Compressed air passes from a metal head into the 96 wells of a filter plate. This part seals the head to the tops of the wells.

All positions are from the centre of the head's flat lower face.

- Air outlets in the head: 3 mm diameter, 12 x 8 at 9 mm pitch.
- Wells at the same pitch: round up to 8 mm, or square up to 8.2 mm. They may lie 0.5 mm off the outlets.
- Screw heads, 9 mm across and flush with the face, at x = 0 and ±66, y = ±44. They must stay uncovered.
- Clamp force 2,590 N with the ram at the highest supply, 8.3 bar, and less in proportion below that; the air, at up to 4.15 bar, half of that supply, pushes back with up to 2,000 N in round wells and 2,680 N in square ones.
- Plate rims are moulded and not perfectly flat.
- Splashes of water and 70% ethanol.
- The user renews it by hand, without taking the head apart.
- 40 a year, plus spares.

With round wells, about 590 N of clamp force is left over once the air pushes back, so the seal has to follow uneven rims without much pressure. I choose soft silicone, 3 mm thick, which also stands water and ethanol.

Square wells of 8.2 mm do not stay sealed at the full 4.15 bar: the air pushes back with 90 N more than the clamp force and lifts the head, whatever the sheet. Before such plates are used, the press must limit their air to 36% of the ram's pressure, which is 3 bar at the highest supply. That pushes back with 1,940 N and leaves 650 N of the clamp force. A fixed limit of 3 bar would not do: with the ram at 6 bar the clamp force is only 1,870 N, and the head would lift. I ask the designer of the press's control program for this limit, worked from the pressure that the ram's regulator reports. Round wells need one too, at half the ram's pressure: with the ram at 6 bar, their 2,000 N at 4.15 bar would also lift the head. The gasket is the same for both.

At the highest supply, square wells then get 1.15 bar less than the full 4.15 bar. Only a stronger ram would give them the rest, and whether they need it is for the lead engineer to decide.

A single sheet seals all the wells. Its holes match the 3 mm outlets, leaving 6 mm webs between them. Inside an 8 mm well a hole has 2.5 mm of rubber round it, so an offset of 0.5 mm does no harm.

The sheet measures 122 x 78 mm. That reaches 7.5 mm past the outer round wells at the ends and 3.5 mm at the sides, where the middle screw heads begin 0.5 mm beyond its edge. The corners have a 4 mm radius.

An adhesive backing holds it to the head, so the user peels the old one off and presses a new one on. It is cut flat from backed sheet, with no mould.

CAD program (build123d, mm):

```python
"""Face gasket, drawn from the centre of its lower face; its top, at z = 3, sticks to the head's lower face."""

from build123d import *

UP = (0, 0, 1)
CUT = Mode.SUBTRACT
WELL = 9
GASKET_T = 3


def at(point, way=UP, x=None):
    """A place whose z axis points along way."""
    return Plane(point, x_dir=x, z_dir=way).location


def on(points, z, way=UP):
    return [at((x, y, z), way) for x, y in points]


def rounds(steps, start=0, places=(Location(),), mode=Mode.ADD):
    """Cylinders end to end along z, each (diameter, length)."""
    for d, length in steps:
        with Locations(*[p * Pos(0, 0, start + length / 2) for p in places]):
            Cylinder(d / 2, length, mode=mode)
        start += length


def drill(places, d, depth):
    rounds([(d, depth)], -depth, places, CUT)


def rounded(length, width, radius, z=0, centre=(0, 0)):
    with BuildSketch(Plane((*centre, z))) as s:
        RectangleRounded(length, width, radius)
    return s.sketch


WELLS = [(WELL * (column - 5.5), WELL * (row - 3.5)) for column in range(12) for row in range(8)]

with BuildPart() as p:
    extrude(rounded(122, 78, 4), GASKET_T)
    drill(on(WELLS, GASKET_T), 3, GASKET_T)

result = p.part
```
